A drone lands on two skids made of carbon tube, 16 mm outside and 14 mm inside, whose open ends need a foot that spares the tube, grips smooth roofs and keeps mud out. One foot may take a whole leg's landing load of 132 N, is dragged sideways at times, and lives outdoors; a crew should be able to replace it in the field without glue. Four sit on each aircraft, which makes 80,000 a year.

Grip, cushioning and a press fit all call for rubber. EPDM stands sun, rain and cold, and is moulded over a plain core pin.

The foot is a closed sleeve, 60 mm long and 21 mm across. Its wall of 2.7 mm keeps the carbon off the ground, and its length spreads the landing load along the tube. The bore is 15.6 mm for a 16 mm tube. This squeeze of 0.2 mm a side acts over 57 mm and holds the foot on when it is dragged, yet it can be worked off by hand.

The closed end is 3 mm thick and keeps mud out of the tube. Its edge is rounded by 4 mm, so it slides over bumps and doesn't catch. The open end tapers on the outside for the same reason.

The model, in OpenSCAD:

```openscad
// Skid pad.

$fn = 96;

SKID_D = 16;
PAD_D = 21;
PAD_LENGTH = 60;

TOP = 3;
EDGE_R = 4;

// Points of an arc about centre, from one angle to another.
function arc(centre, r, from, to, steps = $fn / 4) =
    [for (i = [0:steps])
        let (a = from + (to - from) * i / steps)
        centre + r * [cos(a), sin(a)]];

module pad() {
    rotate_extrude()
        polygon(concat(
            [[0, TOP]],
            arc([PAD_D / 2 - EDGE_R, TOP - EDGE_R], EDGE_R, 90, 0),
            [
                [PAD_D / 2, 7 - PAD_LENGTH],
                [PAD_D / 2 - 1.2, TOP - PAD_LENGTH],
                [SKID_D / 2 - 0.2, TOP - PAD_LENGTH],
                [SKID_D / 2 - 0.2, 0],
                [0, 0]
            ]
        ));
}

pad();
```
